A floor robot needs 400,000 wheel bodies a year, four in each, and one design should serve both its axles. Two are driven: they sit on the 3 mm knurled ends of a steel axle, 10 long up to a shoulder, 37 apart between centres, and may see 80 mN m when the motor stalls. The other two turn freely on fixed 2.7 mm steel pins between cheeks 11.7 apart. Each carries up to about 3 N, on dusty and sometimes damp floors. A rubber tyre, 32 outside and 10 wide, goes round it; relaxed, its bore is 25.35, with a groove 0.8 deep and 2 wide round the middle.

One bore has to grip a 3 mm axle and run on a 2.7 mm pin. At 2.94 it is 0.06 tight on the first, where the knurl carries the torque, and 0.24 loose on the second. Acetal allows both: it takes a press fit and runs on steel without a bush. The pressure on the pin is only 3 / (2.7 x 11) = 0.1 MPa.

The hub is 11 long, 0.5 proud of the rim on each side, so only its small end faces rub on the cheeks, with 0.7 of play. Both bore ends have a lead-in and the wheel is symmetrical, so it can't be fitted the wrong way round.

The rim is 26 across, which stretches the tyre by 2.6 %. A ridge 0.8 high fills the tyre's groove and stops it walking off. A web 1.6 thick joins hub and rim, and the mould parts in its middle.

The part in OpenSCAD (millimetres):

```openscad
// Wheel.

$fn = 96;

PRESS = 0.06;  // on the diameter of a pressed hub
WHEEL_W = 10;
RIM_D = 26;
SHAFT_D = 3;
eps = 0.01;

r = RIM_D / 2;
h = WHEEL_W / 2;
hub = WHEEL_W / 2 + 0.5;
half = [[3, hub], [3.1, 0.8], [r - 1.6, 0.8], [r - 1.5, h], [r - 0.1, h], [r, 1], [r + 0.8, 0.8]];

// A profile of (radius, height) revolved about z.
module turned(corners) {
    rotate_extrude() polygon(corners);
}

// A pressed bore through the hub, with a lead-in at each end.
module hub_bore(shaft, z) {
    lead = 0.35;
    lead_r = (shaft + 0.5) / 2;

    cylinder(d = shaft - PRESS, h = 2 * (z + eps), center = true);
    for (side = [0, 1])
        mirror([0, 0, side])
            translate([0, 0, z - lead])
                cylinder(r1 = lead_r - lead, r2 = lead_r + eps, h = lead + eps);
}

difference() {
    turned(concat(
        [[0, hub]],
        half,
        [for (i = [len(half) - 1 : -1 : 0]) [half[i][0], -half[i][1]]],
        [[0, -hub]]
    ));
    hub_bore(SHAFT_D, hub);
}
```
